- A removable cover over the drum of a robot's first link. Through the opening, fitters reach the sixteen screws that hold the link to its reducer.
- Heights count from the drum's rim. The rim is a half circle of radius 90 in front, with straight sides 180 apart running back to y = 66.5 from the drum's axis.
- There the link's knee rises to 18.
- Three posts, 9.6 across with M4 threads, stand 9 high at (0, −82) and (±81.5, 45).
- A cable bundle arches below the rim and needs no room above it.
- Tools and parts pass overhead: stay below 70.
- Indoors; touched by hands only. 200 a year, in sight.

This is a shallow lid that comes off for service, so I mould it in ABS with a 2.5 mm wall. The mould opens straight up, and the sides lean in about 1° for release.

The top lies 20 mm above the drum's rim, 2 mm over the knee behind it. A bevel 14 mm wide and 8 mm high breaks the upper edge. Below, the cap stops 0.5 mm above the casting; at the rear it ends 0.65 to 1 mm short of the knee, so neither painted metal nor shrinkage makes it bind.

Each screw sits in a pocket that opens outward through the bevel, on a 3 mm floor that rests on its post. The heads stay below the top, and a driver comes in from above. The holes are 5.2 mm for M4, which takes up shrinkage. The gate is at the rim.

The part in CadQuery (millimetres):

```python
"""Cap. Z is the drum's axis, and the drum's rim lies at z = 277."""

import math
import cadquery as cq

SHELL = 2.5
SEAM = 0.5
SCALLOP = 6
SCALLOP_FLOOR = 3
COVER_HOLE = 5.2  # for M4, with room for a long moulding's shrinkage
BARREL = 90
CAP_SEAM, CAP_TOP, CAP_END, CAP_BEVEL = 277, 297, 66, (14, 8)


def scallop(spot, wall=0):
    """The drafted pocket round a cover's screw; with a wall, what stands round it on the inside."""
    (x, y, z), opening = spot
    depth, lean = 70, 1.5
    r = SCALLOP + wall + depth * math.tan(math.radians(lean))
    top = cq.Plane(origin=(x, y, z + depth), xDir=opening, normal=(0, 0, -1))
    return (
        cq.Workplane(top)
        .center(12, 0)
        .slot2D(24 + 2 * r, 2 * r)
        .extrude(depth + (SCALLOP_FLOOR if wall else 0), taper=lean)
    )


# the seat under each head, and the way that the scallop opens
CAP_SET = [
    ((0, -82, 289), (0, -1, 0)),
    ((-81.5, 45, 289), (-1, 0, 0)),
    ((81.5, 45, 289), (1, 0, 0)),
]


def body(inset):
    r, (wide, high), top = BARREL - inset, CAP_BEVEL, CAP_TOP - inset
    bottom = CAP_SEAM + SEAM - bool(inset)
    half = [
        (0, bottom),
        (r, bottom),
        (r - 0.2, CAP_TOP - high - 0.6 * inset),
        (BARREL - wide - 0.3 * inset, top),
        (0, top),
    ]
    front = cq.Workplane("XZ").polyline(half).close().revolve(180, (0, 0, 0), (0, -1, 0))
    back = (
        cq.Workplane("XZ")
        .polyline(half[1:4] + [(-x, z) for x, z in half[3:0:-1]])
        .close()
        .extrude(-(CAP_END + 10))
    )
    return front.union(back)


end = (
    cq.Workplane("YZ")
    .polyline([(CAP_END, 270), (100, 270), (100, 300), (CAP_END - 0.6, 300)])
    .close()
    .extrude(100, both=True)
)

room = body(SHELL)
for spot in CAP_SET:
    room = room.cut(scallop(spot, SHELL - 0.3))

shell = body(0).cut(end).cut(room)
for spot in CAP_SET:
    hole = (
        cq.Workplane("XY", origin=spot[0])
        .circle(COVER_HOLE / 2)
        .extrude(-SCALLOP_FLOOR)
    )
    shell = shell.cut(scallop(spot)).cut(hole)

result = shell
```
